A 16.4 g camera sits between two metal cheeks on a small drone and is tilted by hand through 50 degrees. One of these parts lies on each side, at the pivot.

- The camera is 20 mm wide, and the cheeks' inner faces are 21 mm apart.
- Each cheek is 0.9 mm thick, with a 1.9 mm pivot hole. Other openings begin 1.9 mm from the pivot's centre.
- Screws 8 mm from the pivot draw camera and cheek together and hold the part squeezed. Under their heads lie silicone washers of 30 Shore A, 0.8 mm thick, so the screws don't tie the camera hard to the cheek.
- The camera's side is flat here and turns against the part.
- The rotors shake the frame at about 630 Hz in a hover, and this must not reach the picture.
- Nothing may stand out beyond the cheek.
- 3,000 a year.

To keep 630 Hz out of the picture, the camera must resonate well below that, so its mount has to be soft. I choose silicone of 10 Shore A and a small face: a button 3.2 mm across. That also keeps it 0.3 mm inside the cheek's other openings. With buttons and washers of 30 Shore A I estimate resonances between 140 and 430 Hz, and at 430 Hz the mount would still pass 1 / ((630 / 430)² - 1) = 87% of the shake. Silicone of 10 Shore A is about 0.36 times as stiff, which brings the resonances down to √0.36 = 0.6 times that, between about 84 and 258 Hz, to be tested. In the stiffest direction 1 / ((630 / 258)² - 1) = 20% of the shake still passes, and the test must show whether the picture is then clean.

These figures need washers of 10 Shore A too, at the same size, and I ask that of their designer. Softer silicone also holds the camera less firmly. So the test must show too that the camera keeps its tilt, and that its screws, with 0.1 mm of play to each side in the cheek's slots, don't touch the cheek at full throttle.

The gap is 0.5 mm and the button 0.6 mm thick, so it is always squeezed by 0.1 mm and cannot rattle.

A stub of 1.84 mm sits in the 1.9 mm pivot hole and keeps the button in place while the camera turns on its flat face. It ends flush with the cheek's outside.

Button and stub are two plain steps on one axis. A two-plate press mould makes that shape, parted at the face toward the camera.

The model, in CadQuery:

```python
"""Camera damper. A button of 10 Shore A with its stub in the cheek's pivot hole. Its small face keeps the camera's resonances under the rotors' speed."""

import cadquery as cq

CAGE_X = 11.4
SKIN_T = 0.9
SKIN_X = CAGE_X - SKIN_T
CAMERA_W = 20.0
PIVOT_D = 1.9
DAMPER_T, DAMPER_D, DAMPER_SQUEEZE = SKIN_X - CAMERA_W / 2, 3.2, 0.1

button = cq.Workplane("XY").circle(DAMPER_D / 2).extrude(DAMPER_T + DAMPER_SQUEEZE)
stub = cq.Workplane("XY").circle(PIVOT_D / 2 - 0.03).extrude(DAMPER_T + SKIN_T)
damper = button.union(stub)

result = damper
```
